We need 200 adapters a year to bring a vacuum pump's vertical backing pipe down to the size of the customer's line. Above is a 28 x 1.5 mm stainless pipe, cut square; below, on the same axis, a stainless tube 19.05 mm outside and 16 mm in bore begins 48 mm under the pipe's end. Gas at about 0.1 mbar flows downward with traces of condensed oil, the atmosphere presses from outside, and both joints must be permanent and leak-tight.

Each end has to suit a different weld, and the bore should lead from 25 to 16 mm without a ledge. Turning from 304L bar gives both ends and the taper on one axis, in the same steel as the tubes.

- **Upper end:** 25 mm inside and 28.4 mm outside at its edge, so it covers the pipe's whole 1.5 mm wall. A collar 29.4 mm across and 3 mm wide forms the raised seam there.
- **Bore:** it tapers to 16 mm over 20 mm. A flat step would face upward and hold condensed oil.
- **Lower end:** a socket 19.25 mm wide and 8 mm deep takes the tube, whose bore then runs on flush. The outside steps down from 28 to 22 mm, which leaves 1.4 mm of metal round the socket, and 0.9 mm at its very mouth, where the edge is broken by 0.5 mm. The weld takes in that broken edge, and the 1.4 mm behind it is close to the tube's 1.5 mm, so socket and tube melt together. At 28 mm it would be 4.4 mm and draw the heat away.

The socket's floor at 48 mm makes the part 56 mm long.

The model, in FreeCAD:

```python
"""Reducer. z = 0 is the upper end, against the backing pipe, and z runs downward to the socket."""

import FreeCAD as App
import Part
from FreeCAD import Vector

EDGE, PLAY = 0.5, 0.2  # broken edges; play in weld sockets
SOCKET = 8
BACK_D = 28
WALL = 1.5
REDUCER_L = 56
REDUCER_STEP = 27
REDUCER_D = 22
END_D = 19.05
END_BORE = 16
WELD_LIP_D, WELD_LIP_W = 29.4, 3  # raised seam between backing pipe and reducer


def rod(d, z0, z1):
    return Part.makeCylinder(d / 2, z1 - z0, Vector(0, 0, z0))


def rims(shape, d):
    edges = [e for e in shape.Edges if isinstance(e.Curve, Part.Circle) and abs(e.Curve.Radius - d / 2) < 1e-4]
    return sorted(edges, key=lambda e: e.CenterOfMass.z)


part = rod(BACK_D, 0, REDUCER_STEP)
part = part.fuse(rod(REDUCER_D, 0, REDUCER_L))
part = part.fuse(rod(WELD_LIP_D, 0, WELD_LIP_W)).removeSplitter()
part = part.makeChamfer(EDGE, [rims(part, WELD_LIP_D)[0], rims(part, BACK_D)[-1], rims(part, REDUCER_D)[-1]])
part = part.cut(rod(END_BORE, 0, REDUCER_L))
part = part.cut(rod(END_D + PLAY, REDUCER_L - SOCKET, REDUCER_L))
part = part.cut(Part.makeCone(BACK_D / 2 - WALL, END_BORE / 2, 20))

result = part.removeSplitter()
Part.show(result)
```
